- One of four long screws that clamp a motor's aluminium frame: rear shield, housing and front flange.
- Datum: the seat under the head, in a round pocket 9 mm across at its floor and open to the rear.
- From the seat, a 5.5 mm clearance hole runs 201 mm to the flange.
- There an M5 thread in die-cast aluminium is 10.3 mm deep; its drilled hole ends at 11.6 mm.
- The four stand 69 mm from the motor's axis. By friction in the joints they must carry 43 N m, with a threefold reserve.
- The frame runs from 0 to 100 °C, and its aluminium grows more than steel.
- The screw is tightened from the rear and secured with thread locker.
- 32,000 a year.

Friction of 0.15 at 69 mm needs 4.2 kN in all for 43 N m. Tightening to 4.5 N m gives about 4.5 kN in each screw. At 0 °C the frame shrinks away and some 3.75 kN remains, which holds 155 N m. At 100 °C the pull rises to about 7.5 kN, or 530 MPa in the thread. Class 10.9 carries that; class 8.8 would come close to its limit.

No stock screw is this long, and 32,000 a year suits heading from 23MnB4 wire, then thread rolling, quenching and tempering. The shank is 4.5 mm, about the pitch diameter of M5, so the thread is rolled straight on it.

The length of 210 mm puts 9 mm of thread into the aluminium and keeps the tip off the hole's end. The last 16 mm are threaded. The head is 8.5 mm across, to enter the pocket, and 5 mm high, with a 4 mm hexagon socket.

The model, in build123d:

```python
"""Tie screw. Draws shield, housing and flange together; no stock screw has its length."""

import math
from build123d import *

TIE_LEN, TIE_SHANK, TIE_ROLLED = 210, 4.5, 16  # M5, rolled on a reduced shank
CAP_HEADS = {3: (5.5, 2.5), 4: (7, 3), 5: (8.5, 4)}  # ISO 4762: head, key
SOCKET_DEPTH = 0.55  # of the head's height


def outline(corners, plane=Plane.XY):
    """A polygon; a corner with a third number is rounded by that radius."""
    area = sum(a[0] * b[1] - b[0] * a[1] for a, b in zip(corners, corners[1:] + corners[:1]))
    with BuildSketch() as shape:
        Polygon(*[c[:2] for c in corners[:: 1 if area > 0 else -1]], align=None)
        for radius in sorted({c[2] for c in corners if len(c) > 2}):
            fillet([v for v in shape.vertices() if any(c[2:] == (radius,) and math.dist(c[:2], (v.X, v.Y)) < 1e-6 for c in corners)], radius)
    return plane * shape.sketch


def half_section(corners):
    """The (radius, z) section of a round piece."""
    return outline(corners, Plane.XZ)


def level(z):
    return Plane.XY.offset(z)


(head, key), shank, tip = CAP_HEADS[5], TIE_SHANK / 2, -TIE_LEN
with BuildPart() as bolt:
    revolve(half_section([(0, tip), (2.5, tip), (2.5, tip + TIE_ROLLED), (shank, tip + TIE_ROLLED), (shank, 0, 0.3), (head / 2, 0), (head / 2, 5, 0.5), (0, 5)]), Axis.Z)
    with BuildSketch(level(5)):
        RegularPolygon(key / 2, 6, major_radius=False)
    extrude(amount=-SOCKET_DEPTH * 5, mode=Mode.SUBTRACT)

result = bolt.part
```
